Welders read a cylinder's contents on the face of a small round gauge. Positions are x, y in mm from the pointer's axis, y up.

- Scales: 0 to 4000 psi in hundreds, and 0 to 280 kg/cm2 in fives. Both run clockwise over 270 degrees, from 225 degrees (lower left, measured anticlockwise from x).
- Pointer: 16.5 mm long, turning 1 mm above the face on a 0.96 mm shaft that comes through from behind.
- Fixing: two M1.6 screws at ±3.8, −9.3, into pillars behind.
- A stop pin with a 1.2 mm shank is riveted in at a radius of 11.5 mm and 230.5 degrees.
- Case bore 40.5 mm; the window's frame hides all beyond 35.5 mm.
- It must stay legible for years behind a clear window, in workshop light.
- Output: 50,000 a year.

Legibility for years speaks for marks that can't rub off. The sheet is 5052 aluminium with a white coil coat, and a laser engraves the scales through the coat, then cuts holes and rim in the same set-up. Scales and holes therefore stay in register, and no printing step is needed. Left bare, though, the grooves would show aluminium: pale grey on white, in lines only 0.15 mm wide, which is too faint to read in workshop light. They are therefore filled with black paint, wiped into the 0.3 mm deep grooves and off the coat, then cured. This is done before the stop pin is riveted in, while the face is still flat to wipe.

The two scales stand back to back on arcs of 12.6 and 11.5 mm radius: kg/cm2 ticks point outward, psi ticks inward. Both lie well inside the visible 35.5 mm, and the pointer crosses them. Every 500 psi and every 40 kg/cm2 the tick is longer and wider. Only arcs and ticks are engraved; figures are still to be added.

At 0.8 mm the sheet keeps 0.5 mm under the 0.3 mm engraving and gives the pin's rivet something to grip. The rim is 40 mm, 0.25 mm clear of the case. A 2.5 mm centre hole clears the shaft, 1.8 mm holes take the screws, and a 1.25 mm hole takes the pin.

The part in FreeCAD (millimetres):

```python
"""Dial."""

from math import asin, cos, degrees, radians, sin
import FreeCAD as App
import Part
from FreeCAD import Vector


def polar(radius, angle):
    return Vector(radius * cos(radians(angle)), radius * sin(radians(angle)), 0)


DIAL_T = 0.8
DIAL_D = 40
DIAL_HOLE = 2.5
PILLARS, SCREW_HOLE = [Vector(-3.8, -9.3, 0), Vector(3.8, -9.3, 0)], 1.8  # the dial's two screws
SCALE_ZERO, SCALE_SWEEP = 225, 270
SCALE_MID, SCALE_END = SCALE_ZERO - SCALE_SWEEP / 2, SCALE_ZERO - SCALE_SWEEP
SCALES = [(12.6, 1, 56, 8), (11.5, -1, 40, 5)]  # kg/cm2 outward, psi inward: radius, side, divisions, divisions to a long tick
TICK_W, TICK_DEEP, TICK_SHORT, TICK_LONG = 0.15, 0.3, 1.2, 1.8  # the grooves are filled with black paint
TICKS = [(r, r + side * (TICK_SHORT if k % long else TICK_LONG), SCALE_ZERO - SCALE_SWEEP * k / count + beside)
         for r, side, count, long in SCALES for k in range(count + 1) for beside in ((0,) if k % long else (-0.25, 0.25))]
POINTER_REST = SCALE_ZERO
POINTER_L, BLADE_ROOT, BLADE_TIP = 16.5, 2.2, 0.5
PIN_D = 1.2
PIN_R = 11.5
PIN_AT = polar(PIN_R, POINTER_REST + degrees(asin((PIN_D + BLADE_ROOT - (BLADE_ROOT - BLADE_TIP) * PIN_R / POINTER_L) / 2 / PIN_R)))
SCREW_HOLES = [(at, SCREW_HOLE) for at in PILLARS]
DIAL_HOLES = [(Vector(0, 0, 0), DIAL_HOLE), (PIN_AT, PIN_D + 0.05), *SCREW_HOLES]


def groove(curves):
    face = Part.Face(Part.Wire([curve.toShape() for curve in curves]))
    return face.extrude(Vector(0, 0, TICK_DEEP)).translated(Vector(0, 0, DIAL_T - TICK_DEEP))


def scale_arc(r):
    inner, outer = r - TICK_W / 2, r + TICK_W / 2
    zero_cap = polar(r, SCALE_ZERO) + polar(TICK_W / 2, SCALE_ZERO + 90)
    end_cap = polar(r, SCALE_END) + polar(TICK_W / 2, SCALE_END - 90)
    return groove([
        Part.Arc(polar(outer, SCALE_END), polar(outer, SCALE_MID), polar(outer, SCALE_ZERO)),
        Part.Arc(polar(outer, SCALE_ZERO), zero_cap, polar(inner, SCALE_ZERO)),
        Part.Arc(polar(inner, SCALE_ZERO), polar(inner, SCALE_MID), polar(inner, SCALE_END)),
        Part.Arc(polar(inner, SCALE_END), end_cap, polar(outer, SCALE_END)),
    ])


def tick(a, b, angle):
    # within the sweep, the tick's round root lies inside the arc's groove, clear of its far wall
    if abs(angle - SCALE_MID) < SCALE_SWEEP / 2:
        a += (b - a) / 50
    a, b = sorted((a, b))
    w = TICK_W / 2
    slot = groove([
        Part.LineSegment(Vector(a, -w, 0), Vector(b, -w, 0)),
        Part.Arc(Vector(b, -w, 0), Vector(b + w, 0, 0), Vector(b, w, 0)),
        Part.LineSegment(Vector(b, w, 0), Vector(a, w, 0)),
        Part.Arc(Vector(a, w, 0), Vector(a - w, 0, 0), Vector(a, -w, 0)),
    ])
    return slot.rotated(Vector(0, 0, 0), Vector(0, 0, 1), angle)


dial = Part.makeCylinder(DIAL_D / 2, DIAL_T)
for at, d in DIAL_HOLES:
    dial = dial.cut(Part.makeCylinder(d / 2, DIAL_T, at))

grooves = [scale_arc(r) for r, *_ in SCALES] + [tick(a, b, angle) for a, b, angle in TICKS]
engraving = grooves[0].multiFuse(grooves[1:])

result = dial.cut(engraving).removeSplitter()
Part.show(result)
```
